Behind the foot of a palletizing arm, 300 a year need a closed room where the leads from the plant's cabinet meet the arm's harness. In mm from the waist axis at floor level, x rearward, it bolts to a flat face at x 212 with M6 threads at (y, z) (±112, 36), (±112, 106) and, for an earth lug, (0, 140), round a cable tunnel that spans y ±103 and z 26 to 116; its open end takes a sealed plate, 292 × 159 centred on z 89.5, with M4 screws at y −136, 0 and 136 on z 20 and 159. Connectors reach 12 behind that plate and their leads turn at up to 26 radius, the arm sweeps over everything above z 185, the box must end before x 320, and it has to keep out dust and shed condensation.

The load is only the pull of cables, so the box can be light. A356 in sand gives the room, its screw lugs and its flange in one piece. A folded and welded box would need lugs and sealing faces added. It opens to one side, so it casts without a core.

The box is 79 mm long and has an 8 mm back and side walls that grow from 6 mm at the mouth. That leaves 60 mm behind the connectors, where leads can turn at 26 mm with some slack. Six lugs stand in the mouth for the plate's screws. Both ends are milled flat for sealing.

The window in the back is about 184 × 76 mm, a little smaller than the tunnel, so metal laps its edge all round. The four mounting screws sit in spot-faced seats inside the room. Two 6 mm holes near the open end, at y −40 and 40, drain the floor. The lower middle lug runs right to the back as a ridge 12 mm high, so with one hole condensation would stand up to 12 mm deep on the lug's other side.

CAD program (CadQuery, mm):

```python
"""Connector box."""

from math import radians, tan
import cadquery as cq

DRAFT = 1.2
STOCK = 2.5
DRILL_POINT = 140
WELL_FLOOR = 24
TAIL_X = 212
TUNNEL_TOP = 116
BOX_END, BOX_HALF, BOX_Z, BOX_WALL, BOX_FRONT = 291, 146, (10, 169), 6, 8
BOX_SCREWS = [(y, z) for y in (-112, 112) for z in (36, 106)]
BOX_EARTH = (0, 140)  # an earth screw of its own, through the box into the base
PLATE_SCREWS = [(y, z) for y in (-136, 0, 136) for z in (20, 159)]
BOX_DRAINS = [(280, -40), (280, 40)]  # one to each side of the lower middle lug, which parts the floor
BOX_MID, BOX_H = sum(BOX_Z) / 2, BOX_Z[1] - BOX_Z[0]
BOX_WINDOW = (184, 76)


def rounded(width, height, radius):
    return cq.Sketch().rect(width, height).vertices().fillet(radius).reset()


def box_room(inset=0):
    """The box's mouth: an oblong less the lugs for the plate's screws."""
    room = cq.Sketch().rect(2 * (BOX_HALF - BOX_WALL - inset), BOX_H - 2 * (BOX_WALL + inset))
    for y, z in PLATE_SCREWS:
        lug = (y * 1.05, (z - BOX_MID) * 1.1)
        room = room.push([lug]).rect((30 if y else 16) + 2 * inset, 30 + 2 * inset, mode="s").reset()
    lug_corners = cq.selectors.BoxSelector((-130, -65, -1), (130, 65, 1))
    room = room.vertices(-lug_corners).fillet(3 - inset).reset()
    return room.vertices(lug_corners).fillet(7 + inset).reset()


def box_body():
    length = BOX_END - TAIL_X + 2 * STOCK
    depth = length - STOCK - BOX_FRONT
    # the rim, looking into the box
    rim = cq.Plane(origin=(BOX_END + STOCK, 0, BOX_MID), xDir=(0, 1, 0), normal=(-1, 0, 0))
    outside = cq.Workplane(rim).placeSketch(rounded(2 * BOX_HALF, BOX_H, 6)).extrude(length, taper=-DRAFT)
    room = (
        cq.Workplane(rim)
        .placeSketch(
            box_room(),
            box_room(depth * tan(radians(DRAFT))).moved(cq.Location(cq.Vector(0, 0, depth))),
        )
        .loft(ruled=True)
    )
    # both ends are machined back to size
    finished = (
        cq.Workplane("YZ", origin=(TAIL_X, 0, BOX_MID))
        .rect(3 * BOX_HALF, 3 * BOX_H)
        .extrude(BOX_END - TAIL_X)
    )
    window = (
        cq.Workplane("YZ", origin=(TAIL_X - STOCK, 0, (WELL_FLOOR + TUNNEL_TOP) / 2 + 2))
        .placeSketch(rounded(*BOX_WINDOW, 12))
        .extrude(13, taper=-2)
    )
    return (
        outside.cut(room)
        .intersect(finished)
        .faces("|X")
        .faces(">X[1]")
        .edges()
        .fillet(2.5)
        .cut(window)
    )


def plate_taps():
    """M4, 10 deep, with the tap drill's point below."""
    r, pilot, depth, deep = 4 / 2, 3.3 / 2, 10, 10 + 2 * 0.7
    tap = (
        cq.Workplane("XZ")
        .polyline([
            (0, 1), (r, 1), (r, -depth), (pilot, -depth), (pilot, -deep),
            (0, -deep - pilot / tan(radians(DRILL_POINT / 2))),
        ])
        .close()
        .revolve(360, (0, 0), (0, 1))
        .val()
    )
    return (
        cq.Workplane("YZ", origin=(BOX_END, 0, 0))
        .pushPoints(PLATE_SCREWS)
        .eachpoint(lambda loc: tap.moved(loc), useLocalCoordinates=True)
    )


def make_connector_box():
    screw_faces = (
        cq.Workplane("YZ", origin=(TAIL_X + BOX_FRONT - 2, 0, 0))
        .pushPoints(BOX_SCREWS)
        .circle(12 / 2)
        .extrude(3)
    )
    screws = (
        cq.Workplane("YZ", origin=(TAIL_X - 1, 0, 0))
        .pushPoints([*BOX_SCREWS, BOX_EARTH])
        .circle(6.6 / 2)
        .extrude(BOX_FRONT + 2)
    )
    drains = (
        cq.Workplane("XY", origin=(0, 0, BOX_Z[0] - 1.5))
        .pushPoints(BOX_DRAINS)
        .circle(6 / 2)
        .extrude(BOX_WALL + 3)
    )
    return box_body().cut(screw_faces).cut(screws).cut(plate_taps()).cut(drains)


result = make_connector_box()
```
